Design what insulates a chiller's cold tank and carries it on a shelf; 1,500 a year. Positions are in mm from the tank's axis at its inside floor, x right and y to the rear.
- The tank is 162 mm across outside, with a 1 mm floor. The underside of its 184 mm rim lies at height 189.
- The shelf's top lies at −36. It is 2 mm thick, with a 170 mm hole under the tank.
- Tank, coil and coolant weigh 6 kg.
- Through the bottom pass 8 mm tubes at (−56, 20) and (−35, 42), 4 mm leads at (30, −25), (−45, −20) and (0, 40), and 12 mm stubs at (61, 18), (35, 42) and (0, 62). Their collars reach down to −12 at most.
- A partition stands 115 mm in front of the axis, and side walls 124 mm from it.
- With coolant at −20 °C in 25 °C air, at most 10 W may leak in through the sides. No moist air may reach the metal.

Rigid polyurethane is foamed in a mould round the finished tank, with its fittings in place. It fills every gap round collars and tubes, so moist air cannot reach the metal and condense there.

The side is 30 mm thick at the top, which leaves 4 mm to the partition; 34 mm would touch it. Toward the foot it tapers to 26 mm, about 1° of draft for the mould. The leak through the sides is about 0.025 W/(m K) × 0.113 m² × 45 K / 0.028 m = 4.5 W.

Below the tank lie 35 mm of foam. A spigot 4 mm deep and 169.4 mm across drops into the shelf's hole and centres the tank. The weight rests on the ring round it: 59 N / π(107² − 85²) mm² = 0.0044 MPa, so the foam needs no frame.

The model, in CadQuery:

```python
"""Insulation."""

import cadquery as cq

SPLIT = 356
HEIGHT = 590
SKIN = 1
PLATE = 2
SHELF = SPLIT + PLATE
TANK_D, TANK_DEPTH, TANK_FLANGE, TANK_CORNER, TANK_LIP = 160, 190, 184, 8, 3
SEAL = 5
FOAM = 30
FOAM_SPIGOT = 170
FOAM_Z = SPLIT - 2
TANK_Z = HEIGHT - SKIN - SEAL - TANK_DEPTH  # its floor, inside
COLD_IN, COLD_OUT, WELLS, FLOAT = (-56, 20), (-35, 42), [(30, -25), (-45, -20)], (0, 40)  # in the tank's floor
SUCTION, RETURN, JET = (61, 18), (35, 42), (0, 62)
WELL_D = 8
WELL_DROP = 4
PROBE_D = 4
GLAND_D = 12
BOSS_D = 18
BOSS_LENGTH = 12
COLD_TUBE = (8, 1)
STUB_TUBE = (12, 1.5)
TANK_FITTINGS = [*[(p, GLAND_D, WELL_DROP, COLD_TUBE[0]) for p in (COLD_IN, COLD_OUT)], *[(p, WELL_D, WELL_DROP, PROBE_D) for p in WELLS],
                 *[(p, STUB_TUBE[0], WELL_DROP, STUB_TUBE[0]) for p in (SUCTION, RETURN, JET)], (FLOAT, BOSS_D, BOSS_LENGTH, PROBE_D)]


def tank_line(out=0):
    """The tank's inside from axis to flange, or the line that lies out beyond it."""
    r, top = TANK_D / 2 + out, TANK_DEPTH - out
    corner, lip = TANK_CORNER + out, TANK_LIP + SKIN - out
    return (
        cq.Workplane("XZ")
        .moveTo(0, -out)
        .lineTo(r - corner, -out)
        .tangentArcPoint((r, corner - out), relative=False)
        .lineTo(r, top - lip)
        .tangentArcPoint((r + lip, top), relative=False)
        .lineTo(TANK_FLANGE / 2, top)
    )


r, spigot, top = TANK_D / 2 + SKIN + FOAM, FOAM_SPIGOT / 2 - 0.3, TANK_DEPTH - SKIN
foot, seat = FOAM_Z - TANK_Z, SHELF - TANK_Z
foam = (
    tank_line(SKIN)
    .lineTo(r, top)
    .lineTo(r - 4, seat)
    .lineTo(spigot, seat)
    .lineTo(spigot - 0.2, foot)
    .lineTo(0, foot)
    .close()
    .revolve(360, (0, 0, 0), (0, 1, 0))
)
for place, d, drop, tube in TANK_FITTINGS:
    floor = cq.Workplane("XY").center(*place)
    foam = foam.cut(floor.circle(tube / 2).extrude(foot))
    foam = foam.cut(floor.circle(d / 2).extrude(-drop))

result = foam
```
